- Carries both eyepieces of a pair of opera glasses and moves with them when a central rod pushes or pulls.
- Datum: its underside at height 0, centred on the rod.
- At 30 mm to either side, a draw tube seats from below, 22.3 mm in diameter. An eyepiece screws into it from above: M20 x 0.5 spigot with a 20.47 mm pilot 1.4 mm long, reaching 6.0 mm below its shoulder. At least 3 mm must engage in the tube.
- Rod: 5.94 mm in diameter, top 1.4 mm with flats 4.74 mm apart. It must not turn.
- Top screw: M3, 6.5 mm under a 5.6 mm head, with at least 4 mm in the rod; clamps with 1,330 N.
- A turning bush, 12 mm wide, comes within 0.5 mm of the underside.
- Load: 50 N down on one eyepiece.
- Visible, bright trim; 1,500 a year.

The eyepiece spigots allow 3 mm between shoulder and tube, so I use 3 mm 6061-T6 sheet. It is laser-cut, bored in one set-up so the 60 mm spacing holds, then crowned at the edge and polished.

The bores are 20.5 mm, which gives the pilots 0.03 mm of play. Rings of 12.2 mm radius surround them. R20 hollows run in tangent arcs to a boss of 6.5 mm radius, and a cutter can follow the whole outline.

Under the boss, a pocket of 6.0 x 4.8 mm, 1.2 mm deep, keys the rod's flats. Its corners are R1.1 for an end mill. The 1.8 mm left above it carries the screw, which then has 4.7 mm in the rod.

50 N at 30 mm bends the plate most at the pocket's edge: 1.4 Nm over 12.4 mm³ is 113 MPa. The narrowest neck, 9.5 mm wide, sees about 76 MPa.

CAD program (FreeCAD, mm):

```python
"""Top bridge. The origin is at half the plate's thickness, so the underside lies at z = -1.5."""

from math import atan2, degrees, sqrt

import FreeCAD as App
import Part
from FreeCAD import Vector

SPACING = 60
PLATE = 3
CROWN_R = 3  # radius of the crowned edge
TOP_PLAN = (12.2, 6.5, 20)
PILOT = 0.5
DEBURR = 0.2  # mouths of the two eyepiece bores
EYEPIECE_M = 20
TOP_HOLE = 3.4
ROD_D = 6
FLATS, POCKET, POCKET_R = 4.8, 1.2, 1.1

X, Y, Z = Vector(1, 0, 0), Vector(0, 1, 0), Vector(0, 0, 1)


def disc(centre, radius, bulge, start=0, angle=360):
    """A disc or a sector of one. Its edge bulges to the radius at half its height, or is hollow if bulge < 0."""
    edge = radius - bulge
    low, high = Vector(0, 0, -PLATE / 2), Vector(0, 0, PLATE / 2)
    low_edge, high_edge = Vector(edge, 0, -PLATE / 2), Vector(edge, 0, PLATE / 2)
    section = Part.Wire([
        Part.LineSegment(low, high).toShape(),
        Part.LineSegment(high, high_edge).toShape(),
        Part.Arc(high_edge, Vector(radius, 0, 0), low_edge).toShape(),
        Part.LineSegment(low_edge, low).toShape(),
    ])
    solid = Part.Face(section).revolve(Vector(), Z, angle)
    return solid.rotated(Vector(), Z, start).translated(centre)


def bridge(plan, thread):
    """A plate with a crowned edge and the bores of the two telescopes."""
    ring, boss, hollow = plan
    end, reach = Vector(SPACING / 2, 0, 0), ring + hollow
    x = (end.x**2 + (boss + hollow)**2 - reach**2) / SPACING
    centre = Vector(x, sqrt(reach**2 - (end.x - x)**2), 0)
    bulge = CROWN_R - sqrt(CROWN_R**2 - PLATE**2 / 4)

    # The sectors and the webs meet where the arcs of the outline are tangent
    ring_turn = degrees(atan2(centre.y, centre.x - end.x))
    boss_turn = degrees(atan2(centre.y, centre.x))
    right = disc(end, ring, bulge, -ring_turn, 2 * ring_turn)
    left = disc(-end, ring, bulge, 180 - ring_turn, 2 * ring_turn)
    back = disc(Vector(), boss, bulge, boss_turn, 180 - 2 * boss_turn)
    front = disc(Vector(), boss, bulge, 180 + boss_turn, 180 - 2 * boss_turn)

    triangle = Part.Face(Part.makePolygon([end, centre, Vector(), end]))
    web = triangle.extrude(Vector(0, 0, PLATE)).translated(Vector(0, 0, -PLATE / 2))
    web = web.cut(disc(centre, hollow, -bulge))
    webs = [web, web.mirror(Vector(), X)]
    webs += [w.mirror(Vector(), Y) for w in webs]

    plate = right.multiFuse([left, back, front] + webs).removeSplitter()

    bore_r = (thread + PILOT) / 2
    for side in (-1, 1):
        foot = Vector(side * SPACING / 2, 0, -PLATE / 2)
        plate = plate.cut(Part.makeCylinder(bore_r, PLATE, foot))
    mouths = [
        e for e in plate.Edges
        if isinstance(e.Curve, Part.Circle) and abs(e.Curve.Radius - bore_r) < 1e-6
    ]
    return plate.makeChamfer(DEBURR, mouths)


pocket = Part.makeBox(ROD_D, FLATS, POCKET, Vector(-ROD_D / 2, -FLATS / 2, -PLATE / 2))
uprights = [e for e in pocket.Edges if e.BoundBox.ZLength > POCKET / 2]
pocket = pocket.makeFillet(POCKET_R, uprights)

top_hole = Part.makeCylinder(TOP_HOLE / 2, PLATE, Vector(0, 0, -PLATE / 2))

result = bridge(TOP_PLAN, EYEPIECE_M).cut(pocket).cut(top_hole)
Part.show(result)
```
